Design the shaft on which the rotor and wheel of an EC fan turn at 3,230 rpm, lying level; the motor's torque passes from the rotor straight to the wheel and does not load it. Along the axis from the outer face of the rotor's hub, the hub has a reamed 18 mm bore from 0 to 22 mm and must stay tight for life, a 6004 bearing (20 mm bore) sits from 28 to 40 mm, a 6302 (15 mm bore) from 139 to 152 mm locates the shaft both ways, and a cap closes the housing at 159.5 mm. Take the turning mass as at most 10 kg, acting at 60 mm, and allow for a spring that pushes the 6004's outer ring toward the hub with 130 N. Both bearings go on from the 6302's end, and 3,000 shafts are needed a year.

Everything goes on from two ends, so the diameters step down from a 24 mm collar. The collar fills the 6 mm between hub and 6004 and stops both. The hub seat is 18.035 mm, a press fit of 0.035 mm in the 18 mm bore.

The journals are 20.006 and 15.006 mm, tight in the inner rings. Between them the shaft is 19.8 mm, so the 6004 slides freely until its last 12 mm, and the step down to 15 mm is the 6302's shoulder. A circlip groove of 14.3 mm holds that bearing's other side. The spring's push ends there, at 130 N / 16 mm² = 8 MPa.

Bending is mild: at the relief beside the collar, 17.6 mm across, 98 N x 39 mm gives 7 MPa. C45 turned from bright bar is ample. Seat and journals are ground in one holding to keep them true to each other, and grooves 1.1 mm wide let the wheel run out at the shoulders. The 156 mm length ends 3.5 mm short of the cap.

The part in CadQuery (millimetres):

```python
"""Shaft."""

import cadquery as cq

CUP_Z = 124
HUB_T = 6
HUB_L = 22
HUB_BORE = 18
BEARING_BORE = (20, 15)
BEARING_W = (12, 13)
BEARING_Z = (146, 257)
JOURNALS = [d + 0.006 for d in BEARING_BORE]
HUB_SEAT = HUB_BORE + 0.035
HUB_Z, SHAFT_L, SHAFT_D, COLLAR_D, RELIEF = CUP_Z - HUB_T, 156, 19.8, 24, 0.2
SHOULDERS = [z - HUB_Z for z in BEARING_Z]
GROOVE_D, GROOVE_W, CIRCLIP_T = 14.3, 1.1, 1  # DIN 471, size 15
CIRCLIP_Z = BEARING_Z[1] + BEARING_W[1]
GROOVE_AT = CIRCLIP_Z + CIRCLIP_T - GROOVE_W - HUB_Z
SHAFT_GROOVES = [(HUB_L - GROOVE_W, HUB_BORE - 2 * RELIEF), *((z, d - 2 * RELIEF) for z, d in zip(SHOULDERS, BEARING_BORE)), (GROOVE_AT, GROOVE_D)]


def ring(bore, outside, height):
    return cq.Workplane("XY").circle(outside / 2).circle(bore / 2).extrude(height)


starts = (0, HUB_L, SHOULDERS[0], SHOULDERS[0] + BEARING_W[0], SHOULDERS[1], SHAFT_L)
shaft = cq.Workplane("XY")
for d, start, end in zip((HUB_SEAT, COLLAR_D, JOURNALS[0], SHAFT_D, JOURNALS[1]), starts, starts[1:]):
    shaft = shaft.union(cq.Workplane("XY", origin=(0, 0, start)).circle(d / 2).extrude(end - start))
shaft = shaft.faces("<Z or >Z").edges().chamfer(1)
for z, d in SHAFT_GROOVES:
    shaft = shaft.cut(ring(d, COLLAR_D - 1, GROOVE_W).translate((0, 0, z)))

result = shaft
```
